Under the nose of an outdoor robot is a recess with two charging contacts, and this part lines one half of it, left or right of the middle; 120 are needed a year. It sits behind a 3 mm ASA cover with an inner radius of 1,297 mm, whose opening reaches 172 mm to each side, ends 12 mm above the contacts' centreline and is open below. Its contact is a copper bar, 60 × 12 × 6 mm, centred 55 mm from the middle, with its back 27 mm behind the cover's foremost inner point, with M4 threads 18 mm either side of its centre and a cable lug, 9 mm wide and reaching 11 mm from its M4 screw, on the middle of its back; the dock presses on it with 20 N, in rain and spray.

The curved front and the small number speak for printing, in black ASA, which stands weather and bonds well to the ASA cover.

The block is a shallow tray, 186 mm long and 36 mm high, with 4 mm walls behind, above and below. It is open to the front and toward the middle, where it meets its other half. Above and below the centreline it is the same, so one piece turned over serves the other side.

Its front follows the cover's inner curve with 0.1 mm for glue. The outer end is 14 mm thick and lies behind the cover beside the opening, where it adds about 5 cm² of bonding area to the upper wall's edge.

Two 4.5 mm holes take the bar's screws from behind. A 23 × 11 mm slot between them lets the lug lie on the copper itself, so no current path depends on squeezed plastic. It prints on its back without supports.

The part in CadQuery (millimetres):

```python
"""Dock block. Half of the recess under the nose; turned over, it is the other half. The lug lies on the contact itself, in a slot of the wall.
x runs forward from midway between the robot's axles, so the cover's foremost inner point is at x = 557; y = 0 is the robot's middle, z = 0 the contacts' centreline."""

import math
import cadquery as cq

SKIN, BOND = 3, 0.1  # plastic covers and their glue line
CLEAR = {3: 3.4, 4: 4.5, 5: 5.5, 6: 6.6, 8: 9}
NOSE_APEX, NOSE_BOW = 560, 1300  # bow is a radius
NOTCH_W = 344
DOCK_X = 526
DOCK_L = 186
DOCK_H = 36
DOCK_WALL = 4
CONTACT_Y = 55
LUG_SLOT = (23, 11)


def nose_point(y):
    """The point at y on the nose's bow, inside its skin and glue."""
    return (NOSE_APEX - NOSE_BOW + math.sqrt((NOSE_BOW - SKIN - BOND) ** 2 - y**2), y)


CONTACT_SCREW_Y = (CONTACT_Y - 18, CONTACT_Y + 18)

block = (
    cq.Workplane("XY")
    .moveTo(DOCK_X, BOND)
    .lineTo(*nose_point(BOND))
    .threePointArc(nose_point(DOCK_L / 2), nose_point(DOCK_L))
    .lineTo(DOCK_X, DOCK_L)
    .close()
    .extrude(DOCK_H / 2, both=True)
)

notch = (
    cq.Workplane("XY")
    .box(NOSE_APEX - DOCK_X - DOCK_WALL, NOTCH_W / 2 + 1, DOCK_H - 2 * DOCK_WALL, centered=(False, False, True))
    .translate((DOCK_X + DOCK_WALL, -1, 0))
)

screw_holes = (
    cq.Workplane("YZ", origin=(DOCK_X, 0, 0))
    .pushPoints([(y, 0) for y in CONTACT_SCREW_Y])
    .circle(CLEAR[4] / 2)
    .extrude(2 * DOCK_WALL)
)

lug_slot = (
    cq.Workplane("YZ", origin=(DOCK_X, CONTACT_Y, 0))
    .rect(*LUG_SLOT)
    .extrude(DOCK_WALL)
    .edges("|X")
    .fillet(2)
)

result = block.cut(notch).cut(screw_holes).cut(lug_slot)
```
